We need 20,000 a year of the wall half of an insulated, fire-safe IP55 box for a 400 V breaker. From the wall at mid-box (x right, y up, z out), it hangs on two M4 screws with 8 mm heads, at x = 0 and 155 to 157 apart, driven from the front, and takes M20 glands (20.4 holes) at x = ±22.5, z = 20.5 in both ends. It holds a 1 mm thick, 7.5 high rail with four 4.2 holes on 44 x 14, a 45 wide breaker centred at x = 3, at times with a 9 wide side contact on its left, and brass bars 8 x 28 x 10 at x = -35 (underside z = 12.5) and x = 33 (bolted to the rail). The cover meets it at z = 43 on a 92 x 167 outline, R6, its 2 mm tongue set 1.2 in and pressing a 3 x 3 foam frame by a third; four M4 screws on 68 x 113 enter headed brass inserts at z = 64. A fork in the cover turns the breaker's knob, so the cover must go on one way up only: turned upside down, its ribs at x = ±41.6, y = -38 have to land on the base.

The shell must insulate, resist fire and carry many small seats, so it is injection moulded in PC-ABS V0, with sides of 2.5 to 2.8 and a 2.2 floor.

The foam sits in a groove 2.4 wide and 4 deep: the tongue reaches 2 down, which leaves 2 for 3 mm of foam. The groove bends inward around two niches, so the wall screws stay outside the seal. They are reached through 8.5 holes in the rim, and the niches drain through the floor.

End slides form the niches and the gland knockouts, which are held by 0.7 webs. Posts of 10.4 rise to 64 and are cored from behind to avoid thick sections; their 5.6 holes take the heat-set inserts.

Four 4 mm studs pass through the rail and are staked into 7 mm heads. Low stops 45.3 apart place the breaker. Forked ribs carry the insulated bar behind a barrier, and two cheeks keep the other bar from turning.

The part in build123d (millimetres):

```python
"""Base."""

from math import radians, tan
from build123d import *

WIDTH = 92
HEIGHT = 167
SEAM = 43
CORNER_R, EDGE_R = 6, 5.5
SHELL_DRAFT, DRAFT, RIB_DRAFT = 1.5, 1, 0.6
WALL, RIB = 2.2, 1.2
SCREW_GRID = (68, 113, 2, 2)
WEB = 0.7  # keeps a knockout shut
GROOVE, GROOVE_DEPTH, RIM = (0.9, 3.3), 4, 4.2
GUIDE_Y, GUIDE_W, GUIDE_H = 38, 14, 10  # these tabs let the cover on one way up only
FOOT_H, FOOT_D, FOOT_GRID = 0.5, 8.5, (69, 144, 2, 2)
FLOOR = FOOT_H + WALL
FLARE_Z, FLANGE_Z, FLANGE_OUT = 35.7, 38.4, 1.5
WALL_PITCH, WALL_SLOT, LUG_W = 155, 4.5, 14
NICHE_W, NICHE_Y, NICHE_TOP, ACCESS_D = 11, 71.6, 37, 8.5
DRAIN = (4, 1.5)
GLAND_PITCH = 45
GLAND_D, GLAND_Z = 20.4, 20.5  # hole for a gland M20 x 1.5 to EN 62444
POST_D, POST_TOP = 10.4, 64  # the screws enter 6.5, too little to draw down a cover that stands on tabs or knob
INSERT_D, INSERT_L, INSERT_HEAD_D, INSERT_HEAD_T = 5.6, 8, 7.1, 0.8  # its knurl of 6.3 melts into this hole
BARRIER_L, BARRIER_TOP, CHEEK_H = 48, 30, 3
AXIS = (3, -11.5)
PLAY = 0.3
RAIL_H = 7.5
RAIL_T = 1
RAIL_Z = FLOOR
STAKE_GRID, STAKE_D, STAKE_HEAD_D, STAKE_HEAD_H = (44, 14, 2, 2), 4, 7, 2
BREAKER_W, CONTACT_W, BAY_PLAY = 45, 9, 0.15
BAY_LEFT, BAY_RIGHT = AXIS[0] - BREAKER_W / 2 - BAY_PLAY, AXIS[0] + BREAKER_W / 2 + BAY_PLAY
BAY_STOP_PITCH, BAY_STOP_TOP = 56, RAIL_Z + RAIL_H + 1
BAR_W = 8
BAR_L = 28
BAR_H = 10
N_X, N_Z, PE_X, PE_Z = -35, 12.5, 33, RAIL_Z + RAIL_T
CLAMP_PITCH = 18


def lean(height, angle=SHELL_DRAFT):
    return height * tan(radians(angle))


def level(z, x=0, y=0):
    return Plane(origin=(x, y, z), x_dir=(1, 0, 0))


def end_plane(side, y, z):
    """Parallel to an end wall and facing out of it, with its y away from the wall."""
    return Plane(origin=(0, side * y, z), x_dir=(-side, 0, 0), z_dir=(0, side, 0))


def pin(d, tip, root, draft=RIB_DRAFT):
    """A boss or cored hole, d across at its tip and widening toward its root."""
    length = abs(root - tip)
    return Solid.make_cone(d / 2, d / 2 + lean(length, draft), length, Plane((0, 0, tip), z_dir=(0, 0, root - tip)))


def blade(w, h, tip, root, r=0, draft=RIB_DRAFT):
    """A rib or cored pocket, w x h at its tip and widening toward its root."""
    grow = lean(abs(root - tip), draft)
    with BuildPart() as p:
        for z, g in ((tip, 0), (root, grow)):
            with BuildSketch(level(z)):
                if r:
                    RectangleRounded(w + 2 * g, h + 2 * g, r + g)
                else:
                    Rectangle(w + 2 * g, h + 2 * g)
        loft(ruled=True)
    return p.part


def tub(rows):
    """A body through the outline of the box; rows are (z, inset)."""
    with BuildPart() as p:
        for z, inset in rows:
            with BuildSketch(level(z)):
                RectangleRounded(WIDTH - 2 * inset, HEIGHT - 2 * inset, CORNER_R - min(i for _, i in rows))
        loft(ruled=True)
    return p.part


def bays(inset, tip, root):
    """The two U-shaped columns by which the sealed room keeps clear of the wall screws."""
    r = ACCESS_D / 2 + inset
    with BuildPart() as p:
        for side in (1, -1):
            for z, grow in ((tip, 0), (root, lean(abs(root - tip), RIB_DRAFT))):
                with BuildSketch(level(z, y=side * HEIGHT / 2)):
                    SlotCenterToCenter(HEIGHT - WALL_PITCH, 2 * (r + grow), rotation=90)
            loft(ruled=True)
    return p.part


def seal_line(inset):
    with BuildSketch() as s:
        RectangleRounded(WIDTH - 2 * inset, HEIGHT - 2 * inset, CORNER_R - inset)
        with GridLocations(0, HEIGHT, 1, 2):
            SlotCenterToCenter(HEIGHT - WALL_PITCH, ACCESS_D + 2 * inset, rotation=90, mode=Mode.SUBTRACT)
        fillet([v for v in s.vertices() if abs(v.X) < LUG_W and abs(v.Y) > HEIGHT / 2 - RIM], 1)
    return s.sketch


def niches():
    """The open rooms of the two wall screws. They deepen toward the wall, so rain runs to the drain."""
    with BuildPart() as p:
        for z in (FLOOR, NICHE_TOP):
            with BuildSketch(level(z, y=NICHE_Y + lean(z - FLOOR, DRAFT))) as u:
                half, mouth = NICHE_W / 2, NICHE_W / 2 + lean(LUG_W, DRAFT)
                Polygon((-half, 0), (half, 0), (mouth, LUG_W), (-mouth, LUG_W), align=None)
                fillet(u.vertices().group_by(Axis.Y)[0], half - 0.5)
        loft(ruled=True)
        with BuildSketch(end_plane(1, HEIGHT / 2, (FLOOR + NICHE_TOP) / 2)):
            Rectangle(LUG_W, NICHE_TOP - FLOOR)
        extrude(amount=-LUG_W, taper=DRAFT, mode=Mode.INTERSECT)
    return [p.part, Rot(Z=180) * p.part]


staked = True

inset_back = FLANGE_OUT + lean(FLARE_Z - FOOT_H)
end_inside = HEIGHT / 2 - RIM - lean(SEAM - GLAND_Z, DRAFT)
guides = [(side * (WIDTH / 2 - RIM + 0.1), GUIDE_Y) for side in (1, -1)]
with BuildPart() as room:
    add(tub([(FLOOR, RIM + lean(SEAM - FLOOR, DRAFT)), (SEAM, RIM)]))
    fillet(room.edges().group_by(Axis.Z)[0], 1.6)
    add(bays(RIM, SEAM, 0), mode=Mode.SUBTRACT)
    with Locations(*guides):  # pads under the guide tabs
        add(blade(RIB, GUIDE_W, SEAM + GUIDE_H, 0), mode=Mode.SUBTRACT)
with BuildPart() as p:
    add(tub([(FOOT_H, inset_back), (FLARE_Z, FLANGE_OUT), (FLANGE_Z, lean(SEAM - FLANGE_Z, DRAFT)), (SEAM, 0)]))
    fillet(p.edges().group_by(Axis.Z)[0], EDGE_R)
    add(blade(LUG_W, HEIGHT - 2 * inset_back, FOOT_H, 2 * EDGE_R))  # square lugs at the wall slots
    add(bays(0.75, 0, FLOOR) & blade(LUG_W, HEIGHT - 2 * inset_back - 0.6, 0, FLOOR))  # pads under them
    with GridLocations(*FOOT_GRID):
        add(pin(FOOT_D, 0, FLOOR))
    add(pin(6, 0, FLOOR))  # pad on which the sprue is cut off
    add(room.part, mode=Mode.SUBTRACT)
    with Locations(*guides):  # guide tabs
        add(blade(RIB, GUIDE_W, SEAM + GUIDE_H, SEAM))
    with BuildSketch(level(SEAM)):  # gasket groove
        add(seal_line(GROOVE[0]))
        add(seal_line(GROOVE[1]), mode=Mode.SUBTRACT)
    extrude(amount=-GROOVE_DEPTH, taper=RIB_DRAFT, mode=Mode.SUBTRACT)

    # Wall screws sit in open niches outside the seal and are reached through the rim
    add(niches(), mode=Mode.SUBTRACT)
    with GridLocations(0, 2 * NICHE_Y + DRAIN[1] - 0.2, 1, 2):  # drains into the gap behind the box
        add(blade(*DRAIN, FLOOR + 0.5, 0, r=0.5), mode=Mode.SUBTRACT)
    with GridLocations(0, WALL_PITCH, 1, 2):
        add(pin(ACCESS_D, NICHE_TOP - 0.5, SEAM), mode=Mode.SUBTRACT)
    with BuildSketch():
        with GridLocations(0, HEIGHT, 1, 2):
            SlotCenterToCenter(HEIGHT - WALL_PITCH, WALL_SLOT, rotation=90)
    extrude(amount=FLOOR + 0.5, taper=RIB_DRAFT, mode=Mode.SUBTRACT)

    # Gland knockouts: a groove from outside leaves a thin web
    for side in (1, -1):
        wall = end_plane(side, end_inside, GLAND_Z).location * Rot(X=DRAFT)
        for x in (GLAND_PITCH / 2, -GLAND_PITCH / 2):
            with BuildSketch(Plane(wall * Pos(X=x) * Rot(X=90))):
                r = GLAND_D / 2
                Polygon((r - 0.8, WEB), (r, WEB), (r + 0.05, RIM), (r - 2, RIM), align=None)
            revolve(axis=Axis.Z.located(wall * Pos(X=x)), mode=Mode.SUBTRACT)
    with GridLocations(*FOOT_GRID):  # knockouts for four more wall screws; once opened they need sealing washers
        add(pin(WALL_SLOT, FLOOR - 1, 0), mode=Mode.SUBTRACT)
        add(pin(1, FLOOR - WEB, FLOOR - 1, 60), mode=Mode.SUBTRACT)  # centre mark

    with GridLocations(SCREW_GRID[0] + 12.5, *SCREW_GRID[1:]):  # ribs tie the posts to the walls
        add(blade(3.4, RIB, FLARE_Z, FLOOR))
    with GridLocations(*SCREW_GRID):  # posts, cored from the back
        add(pin(POST_D, POST_TOP, FLOOR - 1))
        add(pin(POST_D, FLOOR + 1.5, FLOOR - 0.1, 45))  # root
        add(pin(5.4, POST_TOP - INSERT_L - 3.5, 0), mode=Mode.SUBTRACT)
        with Locations((0, 0, POST_TOP)):
            CounterBoreHole(INSERT_D / 2, INSERT_HEAD_D / 2, INSERT_HEAD_T, INSERT_L + 1.5)

    # Four studs are heat-staked over the rail
    with Locations((0, 0, RAIL_Z)), GridLocations(*STAKE_GRID):
        upright = (Align.CENTER, Align.CENTER, Align.MIN)
        Cylinder(STAKE_D / 2, RAIL_T, align=upright)
        with Locations((0, 0, RAIL_T)):
            if staked:
                Cylinder(STAKE_HEAD_D / 2, STAKE_HEAD_H, align=upright)
            else:
                proud = STAKE_HEAD_H * (STAKE_HEAD_D / STAKE_D) ** 2
                Cone(STAKE_D / 2, STAKE_D / 2 - lean(proud, RIB_DRAFT), proud, align=upright)

    # Stops keep the breaker's knob under the fork
    with GridLocations(0, BAY_STOP_PITCH, 1, 2):
        with Locations((BAY_RIGHT + 1, 0)):
            add(blade(2, 12, BAY_STOP_TOP, FLOOR))
        with Locations((BAY_LEFT - 3, 0)):  # broken off sideways for a side contact, which then lies against the barrier
            add(blade(6, RIB, BAY_STOP_TOP, FLOOR))
    with Locations((BAY_LEFT - CONTACT_W - RIB / 2 - 0.2, 0)):  # barrier between N and the earthed rail
        add(blade(RIB, BARRIER_L, BARRIER_TOP, FLOOR))

    # Seats of the terminals
    with Locations((N_X, 0)):
        add(pin(7.5, N_Z, FLOOR))
        add(pin(2.8, FLOOR, N_Z), mode=Mode.SUBTRACT)
        with GridLocations(0, CLAMP_PITCH, 1, 2):  # a forked rib under each clamp screw, from the wall to the barrier
            with Locations((-0.6, 0)):
                add(blade(BAR_W + 4, 1.8, N_Z + CHEEK_H, FLOOR))
            add(blade(BAR_W + PLAY, 3, N_Z, N_Z + CHEEK_H), mode=Mode.SUBTRACT)
    with Locations((PE_X + BAR_W / 2 + PLAY + 2.2, 0)), GridLocations(0, BAR_L - 3, 1, 2):  # cheeks keep the PE bar from turning
        add(blade(4.4, 1.8, PE_Z + BAR_H / 2, FLOOR))

result = p.part
```
